- Keeps gas in round the access panel at the back of a low-oxygen cabinet.
- It lies in a groove in the panel, 10 mm wide and 4 mm deep. The groove's middle follows a 400 mm square with 20 mm corner radii.
- The panel's face closes hard onto a flat wall, so the seal works in exactly the groove's depth.
- Sixteen M4 screws in acrylic and brass inserts close the panel; the seal should ask no more than about 15 N of each.
- It must take up small unevenness of two large plastic sheets.
- Pressure: 300 Pa in normal work, 1 kPa in a fault, from inside.
- Humid gas at 40 °C, with carbon dioxide; traces of mild detergent or dilute peroxide.
- It stays shut for long periods, and must stay with the panel when that comes off.
- 150 a year.

Two large acrylic sheets are never quite flat, and the screws should pull gently, so this seal is soft closed-cell EPDM sponge instead of solid rubber. Closed cells keep the gas from passing through the sponge itself.

The section is 8 mm wide and 6 mm thick. In the 4 mm groove it is squeezed by a third, and 1 mm on either side lets it spread. At that squeeze the sponge bears roughly 16 kPa. Along a middle line of 1,566 mm the force is 1,566 x 8 x 0.016 = 200 N, or 12.5 N for each of the 16 screws. That pressure is also well above the 1 kPa of a gas fault.

It is die-cut from flat sheet as one loop, 408 mm square outside and 392 mm inside, so there is no butt joint to leak. The corners are rounded to follow the groove. It is stuck into the groove and comes away with the panel. How much set the sponge takes over the years is still to be tested.

The model, in OpenSCAD:

```openscad
// Service seal.

$fn = 96;

SEAL_W = 8;
SPONGE = 6;
SERVICE_X = [-190, 190];
SERVICE_Z = [90, 470];
SERVICE_R = 10;
SERVICE_SEAL = 10;

// An outline with rounded corners, grown all round by so much.
module rounded(u, v, r, by = 0) {
    offset(r = r + by)
        offset(delta = -r)
            translate([u[0], v[0]])
                square([u[1] - u[0], v[1] - v[0]]);
}

// A closed band along a sealing line.
module band(u, v, r, by, width, h) {
    linear_extrude(height = h)
        difference() {
            rounded(u, v, r, by + width / 2);
            rounded(u, v, r, by - width / 2);
        }
}

band(SERVICE_X, SERVICE_Z, SERVICE_R, SERVICE_SEAL, SEAL_W, SPONGE);
```
